- Front panel round the door of a spin dryer's lower chamber; 60 a year. Deionized water, peroxide wipes.
- Origin: middle of the lower edge, outer face; x right, y up the panel, which leans back 10°. Room: 480 wide, 563 high.
- Posts: 25 behind the face; M6 screws at x ±215.5, y 52 and 508.
- Side panels: 12 thick, outer faces x ±240, starting 12.5 behind the face.
- Door: x -187.5 to 163.5, y 80 to 486, corners R11; left corners cut off, 99 x 99 above, 125 wide x 119 high below. It may sway 2 mm.
- Two rubber snubbers, 20 across, must stop it there: (-152, 470), (188, 148), reaching from behind to 13 below the face. Force 180 N.
- Buttons: 22 mm, clamping 5 mm, ring nuts 29 across, (-176, 84), (-176, 136).
- Drip tray for the panel's back: 400 wide, y 40 to 62, front edge 22 behind the face.

The panel is a fixed frame round a door that moves, and also the stop for that movement. I rout it from 25 mm polypropylene, which fills the space to the posts and withstands water and peroxide.

The opening follows the door with a 3.5 mm gap. Two blind pockets, 24 mm across and 14 deep, surround the 20 mm snubbers and stop them after 2 mm, so the door still has 1.5 mm left.

A groove 410 x 30 mm and 6 deep crosses the back. The tray reaches 3 mm into it, so water running down the back drips off the groove's upper edge into the tray.

The buttons sit in the corner that the door leaves free. Pockets of 40 mm from behind thin the panel to 5 mm for their nuts. Rebates behind the long edges cover the side panels' front edges, and counterbores 8.5 deep sink the screw heads.

The part in CadQuery (millimetres):

```python
"""Lower chamber panel. y runs up the panel from its lower edge."""

import cadquery as cq

SIDES = (-1, 1)

CLEAR = {3: 3.4, 4: 4.5, 5: 5.5, 6: 6.6, 8: 9}
COUNTERBORE = {3: 6, 4: 8, 5: 10, 6: 13}
WIDTH = 480
FRONT_T = 25
SIDE_T = 12
EDGE_R = 3
SEAM = 0.5
INNER_X = WIDTH / 2 - SIDE_T
PANEL_SEAM = 563
SLOPE_SCREWS = (52, 508)
PANEL_SINK = 8.5
TUBE = 25
POST_X = INNER_X - TUBE / 2
TRACK_V = -258
AXIS_X, LOWER_S = -12, 298
DOOR_HALF = 175.5
DOOR_TOP = 188
DOOR_BOTTOM = -218
DOOR_GAP = 3.5
TOP_CUT = 99
BOTTOM_CUT = (125, 119)
DOOR_CORNER = 11
SNUBBERS = [(-140, 172), (200, -150)]
SNUBBER_POCKET = (24, 14)
BUTTON_HOLE = 22.3
BUTTON_LAND = 5
BUTTON_POCKET = 40
BUTTON_U, STOP_V, START_V = -164, -162, -214
TRAY_B = 400
TRAY_RIM = 22
DRIP_GROOVE, DRIP_GROOVE_DEPTH = (TRAY_B + 10, TRAY_RIM + 8, 7), 6  # the tray reaches into the panel's back, and catches what runs down it


def front_blank(low, high, screws):
    """A front panel with its face at z = 0: rounded long edges, and rebates behind them for the side panels."""
    half = WIDTH / 2
    return (
        cq.Workplane("XZ", origin=(0, high, 0))
        .polyline([(half, 0), (-half, 0), (-half, -SIDE_T), (SEAM - INNER_X, -SIDE_T), (SEAM - INNER_X, -FRONT_T),
                   (INNER_X - SEAM, -FRONT_T), (INNER_X - SEAM, -SIDE_T), (half, -SIDE_T)])
        .close()
        .extrude(high - low)
        .edges("|Y and >Z")
        .fillet(EDGE_R)
        .copyWorkplane(cq.Workplane("XY"))
        .pushPoints([(s * POST_X, y) for s in SIDES for y in screws])
        .cboreHole(CLEAR[6], COUNTERBORE[6], PANEL_SINK)
    )


def door_opening(grow):
    return (
        cq.Workplane("XY")
        .polyline([(DOOR_HALF, DOOR_BOTTOM), (DOOR_HALF, DOOR_TOP), (TOP_CUT - DOOR_HALF, DOOR_TOP), (-DOOR_HALF, DOOR_TOP - TOP_CUT),
                   (-DOOR_HALF, DOOR_BOTTOM + BOTTOM_CUT[1]), (BOTTOM_CUT[0] - DOOR_HALF, DOOR_BOTTOM)])
        .close()
        .offset2D(grow, "intersection")
        .extrude(-FRONT_T)
        .edges("|Z")
        .fillet(DOOR_CORNER + grow)
    )


def drip_groove():
    """On the back of a chamber panel."""
    length, width, corner = DRIP_GROOVE
    return (
        cq.Workplane("XY")
        .box(length, width, DRIP_GROOVE_DEPTH, centered=(True, True, False))
        .edges("|Z")
        .fillet(corner)
        .translate((0, LOWER_S + TRACK_V + TRAY_RIM / 2, -FRONT_T))
    )


low, high = 0, PANEL_SEAM - SEAM
middle = LOWER_S
buttons = [(AXIS_X + BUTTON_U, middle + v) for v in (STOP_V, START_V)]
door_edges = cq.selectors.BoxSelector(
    (AXIS_X - DOOR_HALF - 2 * DOOR_GAP, middle + DOOR_BOTTOM - 2 * DOOR_GAP, -1),
    (AXIS_X + DOOR_HALF + 2 * DOOR_GAP, middle + DOOR_TOP + 2 * DOOR_GAP, 1),
)

result = (
    front_blank(low, high, SLOPE_SCREWS)
    .cut(door_opening(DOOR_GAP).translate((AXIS_X, middle, 0)))
    .faces(">Z")
    .edges(door_edges)
    .fillet(EDGE_R)
    .copyWorkplane(cq.Workplane("XY"))
    .pushPoints(buttons)
    .hole(BUTTON_HOLE)
    .copyWorkplane(cq.Workplane("XY", origin=(0, 0, -BUTTON_LAND)))
    .pushPoints(buttons)
    .circle(BUTTON_POCKET / 2)
    .cutBlind(-FRONT_T)
    .copyWorkplane(cq.Workplane("XY", origin=(0, 0, -FRONT_T)))
    .pushPoints([(AXIS_X + u, middle + v) for u, v in SNUBBERS])
    .circle(SNUBBER_POCKET[0] / 2)
    .cutBlind(SNUBBER_POCKET[1])
    .cut(drip_groove())
)
```
